Front cover for the chest of a hospital robot: light, smooth, wiped daily. 100 a year.

Datum: x across, y rearward, z from the floor.
- Meets the waist cover at z = 798 with a 1 mm seam and ends at z = 1,203 under a cap. The back cover meets it near y = 24.
- Plan at the waist: front bow R290 with its foremost point at y = -152; corners R70 about (±91, -62); sides R500, widest at y = 50. The wall leans out 4° going up.
- Loudspeaker behind it at x = 0, z = 1,052, cone 142 mm. A 175 mm grille is bonded on from outside.
- Volume shaft, 6 mm, at x = -73, z = 1,142, already fitted; its knob is 38 mm.
- The cover goes on 9 mm high and is then lowered, so that tongues bonded inside it slip behind the waist's edge.
- Hand pushes up to 90 N.

A shell some 400 mm wide and high, 100 times a year, suits vacuum forming over one plug. ABS forms easily and takes paint, which gives the surface to be wiped. The wall is 3 mm.

The plug must release toward the front. If the shell ran to its widest line at y = 50, the side walls would end without draft. It stops at y = 24, where the R500 side still stands at 3°.

Both openings are routed straight from the front. The speaker's is 156 mm: it clears the 142 mm cone and leaves a 9.5 mm band under the grille for adhesive. The knob's opening looks large at 26 mm, but the shell passes the shaft while 9 mm too high, and 13 - 9 - 3 leaves 1 mm. The 38 mm knob then covers it.

CAD program (CadQuery, mm):

```python
"""Chest front."""

import math
import cadquery as cq

TORSO_PLAN = ((91, -62, 70), (104, 128, 65), (290, 500, 700))  # at the waist seam
WALL = 3
SEAM = 1
DRAFT = 3
WAIST_Z, CHEST_Z, CHEST_LEAN = 798, 1203, 4
GRILLE_HOLE = 156
GRILLE_Z = 1052
KNOB_X = -73
KNOB_Z = 1142
KNOB_HOLE = 26


def sin(degrees):
    return math.sin(math.radians(degrees))


def tan(degrees):
    return math.tan(math.radians(degrees))


def plan_arcs(plan):
    """The tangent arcs of a plan, anticlockwise from the front: centre, radius, first and last normal angle."""
    front, rear, (front_bow, flank, rear_bow) = plan
    left = lambda c: (-c[0], c[1], c[2])
    circles, bows = [front, rear, left(rear), left(front)], [flank, rear_bow, flank, front_bow]
    chain = []
    for a, b, bow in zip(circles, circles[1:] + circles[:1], bows):
        start = cq.Vector(a[0], a[1], 0)
        span = cq.Vector(b[0], b[1], 0) - start
        along = ((bow - a[2]) ** 2 - (bow - b[2]) ** 2 + span.Length**2) / (2 * span.Length)
        way = span.normalized()
        across = cq.Vector(-way.y, way.x, 0)
        chain += [(start, a[2]), (start + way * along + across * math.sqrt((bow - a[2]) ** 2 - along**2), bow)]
    chain = chain[-1:] + chain[:-1]
    normals = [(c - d) * (1 if r < s else -1) for (c, r), (d, s) in zip(chain, chain[1:] + chain[:1])]
    ends = [(math.degrees(math.atan2(n.y, n.x)) + 90) % 360 - 90 for n in normals]
    return [(c, r, a, b) for (c, r), a, b in zip(chain, [ends[-1] - 360] + ends, ends)]


def outline(plan, grow=0, z=0):
    """The plan as a wire at height z, grown outward all round."""
    return cq.Wire.assembleEdges(
        [
            cq.Edge.makeCircle(r + grow, cq.Vector(c.x, c.y, z), cq.Vector(0, 0, 1), a, b)
            for c, r, a, b in plan_arcs(plan)
        ]
    )


def torso_grow(z):
    return (z - WAIST_Z) * tan(CHEST_LEAN)


BACK_SHIFT = -2 * TORSO_PLAN[2][1] * sin(DRAFT)
SPLIT_Y = plan_arcs(TORSO_PLAN)[2][0].y + BACK_SHIFT / 2
CHEST_SPAN = (WAIST_Z + SEAM / 2, CHEST_Z)


def torso_form(z0, z1, inset=0, past=0):
    """The chest as a solid. With an inset, the room inside it, which runs past both ends."""
    wires = [outline(TORSO_PLAN, torso_grow(z) - inset, z) for z in (z0 - past, z1 + past)]
    return cq.Workplane(obj=cq.Solid.makeLoft(wires, True))


front_half = cq.Workplane("XZ", origin=(0, SPLIT_Y - SEAM / 2, 0)).rect(1000, 3000).extrude(500)

openings = (
    cq.Workplane("XZ")
    .moveTo(0, GRILLE_Z)
    .circle(GRILLE_HOLE / 2)
    .moveTo(KNOB_X, KNOB_Z)
    .circle(KNOB_HOLE / 2)
    .extrude(250)
)

shell = (
    torso_form(*CHEST_SPAN)
    .cut(torso_form(*CHEST_SPAN, WALL, 1))
    .intersect(front_half)
    .cut(openings)
)

result = shell
```
